On each side of a robotic mower, a gear motor inside the sealed chassis drives a wheel outside it, and this part joins the two. Measure outward from the chassis' flat face. The motor's face lies at 0, with a 32 x 4 mm pilot and four M5 holes on a 44 mm circle. The chassis has a 57 mm opening in a 65 mm round flat, and screw holes 19 mm above and below and 35 mm ahead and behind the axle. A 22 mm coupling turns between 5 and 36 mm. The 12 mm wheel shaft needs a flanged ball bearing, 12 x 24 x 6, from 38 mm, and a 12 x 24 x 7 seal outside it. The wheel's hub starts at 60 mm. Worst loads are 9 N m of motor torque and 200 N straight up on the wheel's tread at 61 mm. Wet grass and hosing; 16,000 a year.

The bearing seat must stay true in the wet, so I use PBT with 30 per cent glass, which takes up far less water than nylon. It is moulded, then the bearing and seal seat is reamed in one pass, which keeps the two in line.

The bearing goes in from the motor side, and its flange rests on an inner shoulder, so a pull on the wheel can't draw it out. A 4 mm flange thickens to 7 mm under the motor screws. Four 2.6 mm ribs brace the neck, which sees only about 5 MPa from 200 N. The four chassis screws, 40 mm from the axle, take 57 N each at 9 N m.

Water has three ways in. The lip seal closes the shaft, washers on the thicker pads seal the motor screws, and a 2 mm O-ring in a 1.5 mm deep groove closes the narrow ring of flat round the chassis opening.

The model, in build123d:

```python
"""Drive housing. z runs outward along the axle from the mower's middle, so the chassis' flat face lies at z = 134; x is upright."""

import math
from build123d import *

DRAFT = 1
CLEAR_D = 4
M5_CLEAR = 5.5
PLAY = 0.2  # of a moulded hole on a pilot or pin
BEARING_GRIP, BEARING_FLANGE = 0.03, 1.5  # a bearing's seat is reamed so much under size
COLLAR_X = 134
COLLAR_SCREWS = ((19, 35), (19, -35), (-19, 35), (-19, -35))
GEAR_PILOT = (32, 4)
GEAR_PCD = 44
HOUSING_T, HOUSING_PAD, HOUSING_RING_D, WHEEL_BEARING_X, HOUSING_END = 4, 7, 58, 172, 189.5
WHEEL_SEAT_D = 24 - BEARING_GRIP  # for an F6901 and a 12 x 24 x 7 seal
CUT = Mode.SUBTRACT


def circle_of(radius, count, start=0):
    return [(radius * math.cos(a), radius * math.sin(a)) for a in (math.radians(start + k * 360 / count) for k in range(count))]


def oblong(width, length, radius=0, x=0, y=0):
    return [(x + i * width / 2, y + j * length / 2, radius) for i, j in ((-1, -1), (1, -1), (1, 1), (-1, 1))]


def legs(points, k):
    """The directions into and out of the corner k."""
    return (points[k] - points[k - 1]).normalized(), (points[(k + 1) % len(points)] - points[k]).normalized()


def grown(corners, grow):
    """The corners moved outward by grow, as (u, v, radius)."""
    points = [Vector(*c[:2]) for c in corners]
    sense = math.copysign(1, sum(p.cross(q).Z for p, q in zip(points, points[1:] + points[:1])))
    moved = []
    for k, corner in enumerate(corners):
        into, out = legs(points, k)
        tip = points[k] + (into + out).cross(Vector(0, 0, sense)) * (grow / (1 + into.dot(out)))
        rounded = len(corner) > 2 and corner[2]
        moved.append((tip.X, tip.Y, max(corner[2] + grow * math.copysign(1, sense * into.cross(out).Z), 0.3) if rounded else 0))
    return moved


def outline(corners, plane=Plane.XY, grow=0):
    """A sketch through the corners, rounded by their radii and moved outward by grow."""
    corners = grown(corners, grow)
    points = [Vector(u, v) for u, v, _ in corners]
    bends = []
    for k, (tip, (_, _, radius)) in enumerate(zip(points, corners)):
        into, out = legs(points, k)
        half = math.radians(into.get_angle(out)) / 2
        bends.append((tip - into * radius * math.tan(half), tip + (out - into).normalized() * radius * (1 / math.cos(half) - 1), tip + out * radius * math.tan(half)) if radius else (tip,))
    edges = []
    for bend, following in zip(bends, bends[1:] + bends[:1]):
        if len(bend) > 1:
            edges.append(Edge.make_three_point_arc(*bend))
        edges.append(Edge.make_line(bend[-1], following[0]))
    return plane * Face(Wire(edges))


def drafted(corners, start, end, grow=0, draft=DRAFT, plane=Plane.XY, mode=Mode.ADD):
    """The outline, extruded from start to end; it narrows on the way by the draft angle."""
    sketch = outline(corners, plane.offset(start), grow)
    if not draft:
        return extrude(sketch, end - start, dir=plane.z_dir, mode=mode)
    return loft([sketch, outline(corners, plane.offset(end), grow - abs(end - start) * math.tan(math.radians(draft)))], ruled=True, mode=mode)


def rounds(spots, start, end, d, draft=0, plane=Plane.XY, mode=Mode.ADD):
    """A boss or a hole at each spot, d across at start and narrowing toward end."""
    way, length = plane.z_dir * math.copysign(1, end - start), abs(end - start)
    seats = [Plane(plane.from_local_coords((u, v, start)), plane.x_dir, way) for u, v, *_ in spots]
    tip = d / 2 - length * math.tan(math.radians(draft))
    return add([Solid.make_cone(d / 2, tip, length, seat) if draft else Solid.make_cylinder(d / 2, length, seat) for seat in seats], mode=mode)


def revolved(profile, mode=Mode.ADD):
    """A profile of (radius, z), turned about the z axis."""
    return revolve(outline(profile, Plane.XZ), Axis.Z, mode=mode)


def seats(spots, top, foot, d):
    """Reamed right through, with a lead-in at each end."""
    rounds(spots, top, foot, d, mode=CUT)
    for face, way in ((top, -1), (foot, 1)):
        rounds(spots, face, face + 0.6 * way, d + 1, 45, mode=CUT)


GEAR_SCREWS = circle_of(GEAR_PCD / 2, 4, 45)


def ring_groove(bore, face, way):
    """For a face O-ring of 2 mm cord, which is squeezed by a quarter."""
    revolved([(bore / 2 - 0.2, face), (bore / 2 + 2.5, face), (bore / 2 + 2.5, face + 1.5 * way), (bore / 2 - 0.2, face + 1.5 * way)], CUT)


face, pad, pilot, seat, shoulder = COLLAR_X + HOUSING_T, COLLAR_X + HOUSING_PAD, (GEAR_PILOT[0] + PLAY) / 2, WHEEL_SEAT_D / 2, WHEEL_BEARING_X + BEARING_FLANGE
with BuildPart() as housing:
    drafted([(-24, -41, 7), (24, -41, 7), (36, 0, 36), (24, 41, 7), (-24, 41, 7), (-36, 0, 36)], COLLAR_X, face)
    for turn in (0, 90):
        drafted(oblong(62, 2.6), face, face + 26, draft=0.6, plane=Plane.XY.rotated((0, 0, turn)))
    revolved([(31.5, face), (45, face), (45, face + 30), (16.5, face + 30), (16.5, face + 26)], CUT)
    revolved([(0, face), (19.3, face), (19.2, pad), (17.3, pad), (16.9, shoulder + 1, 2), (15.3, shoulder + 4, 2), (15.1, HOUSING_END, 1), (0, HOUSING_END)])
    rounds(GEAR_SCREWS, face, pad, 10.6, DRAFT)
    revolved([(0, COLLAR_X), (pilot + 0.5, COLLAR_X), (pilot, COLLAR_X + 0.5), (pilot, COLLAR_X + GEAR_PILOT[1] + 0.3), (14.2, COLLAR_X + GEAR_PILOT[1] + 0.3), (13.7, shoulder), (0, shoulder)], CUT)
    seats([(0, 0)], HOUSING_END, shoulder, 2 * seat)
    ring_groove(HOUSING_RING_D, COLLAR_X, 1)
    rounds(GEAR_SCREWS, COLLAR_X, pad, M5_CLEAR, mode=CUT)
    rounds(COLLAR_SCREWS, COLLAR_X, face, CLEAR_D, mode=CUT)

result = housing.part
```
